This piece turns a camera's winding coupler from the output shaft of a power winder. Heights are in mm from the top of the shaft's 9 mm disc.
- Shaft: a 4.2 square from 0 to 5.5, closed by a screw head 7 across and 1.2 high.
- Coupler: face at 7.6, with two opposite slots 2.6 wide and 2 deep, between diameters 7 and 10.
- A spring 6.8 across stands on the disc and lifts the piece; it needs 4.1 of length at rest.
- If it misses the slots, the piece must sink until it clears the coupler's face, and stop before the spring is crushed.
- It passes through a 10 mm hole in the case.
- Torque up to 0.23 N m, with a blow at the end of each stroke.
- 100,000 a year.

Two lugs must enter the slots, and the piece must slide while it drives. A 1.4 mm web with a 4.32 mm square hole does both: it rides on the shaft's square, and at rest it stops under the screw head, which sits inside the upper bore.

The lugs are 2.2 mm wide and reach 9.0 above the disc, so they enter the slots by 1.4 mm. Each carries 0.23 / (2 x 0.0041) = 28 N. Even at the tip of the 1.6 mm lug that bends its root to only about 60 MPa; wear and blows decide the material, 420 stainless hardened to 50 HRC.

Below the web a skirt surrounds the spring and ends 1.8 mm above the disc. That is the travel, more than the 1.4 mm needed, and the skirt takes the stop. Walls of about 1 to 1.4 mm and a slight draft suit metal injection moulding, which forms square, lugs and bores together.

CAD program (FreeCAD, mm):

```python
"""Drive dog, lugs up. Its z = 0 is the underside of the web, at rest 4.1 above the top of the shaft's disc.

DOG_TOP, DOG_FLOOR, DOG_SEAT and the names in _Z are heights from the winder's underside, where the disc's top is at 29.0.
"""

import FreeCAD as App
import Part
from FreeCAD import Vector

DOG_D = 9.3
DOG_BORE = 7.25
DOG_TOP = 36.4
LUG_H = 1.6
LUG_W = 2.2
DOG_FLOOR, DOG_SEAT, DOG_SINK = 34.5, 33.1, 1.8
PLATE = 1.2
TOP_PLATE = 1.5
PLATE_Z = 5.4
PILLAR = 18
TOP_PLATE_Z = PLATE_Z + PLATE + PILLAR
SHAFT_AF = 4.2
DISC_H = 0.9
BUSH_FLANGE = 2
DISC_Z = TOP_PLATE_Z + TOP_PLATE + BUSH_FLANGE

skirt, top = DISC_Z + DISC_H + DOG_SINK - DOG_SEAT, DOG_TOP - DOG_SEAT
r, bore, floor = DOG_D / 2, DOG_BORE / 2, DOG_FLOOR - DOG_SEAT

# the profile stands in the YZ plane, so that the seam stays clear of the lugs
profile = [(0, 0), (bore, 0), (bore + 0.04, skirt), (r + 0.04, skirt), (r - 0.04, top + LUG_H), (bore + 0.04, top + LUG_H),
           (bore, floor), (0, floor), (0, 0)]
face = Part.Face(Part.makePolygon([Vector(0, y, z) for y, z in profile]))
dog = face.revolve(Vector(0, 0, 0), Vector(0, 0, 1), 360)
rims = [edge for edge in dog.Edges if edge.CenterOfMass.z > top + LUG_H - 0.01]
dog = dog.makeFillet(0.3, rims)

lug_sides = [
    Part.makeBox(2 * DOG_D, DOG_D, LUG_H, Vector(-DOG_D, side * (r + LUG_W / 2) - r, top))
    for side in (-1, 1)
]
af = SHAFT_AF + 0.12
square = Part.makeBox(af, af, floor, Vector(-af / 2, -af / 2, 0))  # slides on the shaft's square

result = dog.cut(lug_sides).cut(square)
Part.show(result)
```
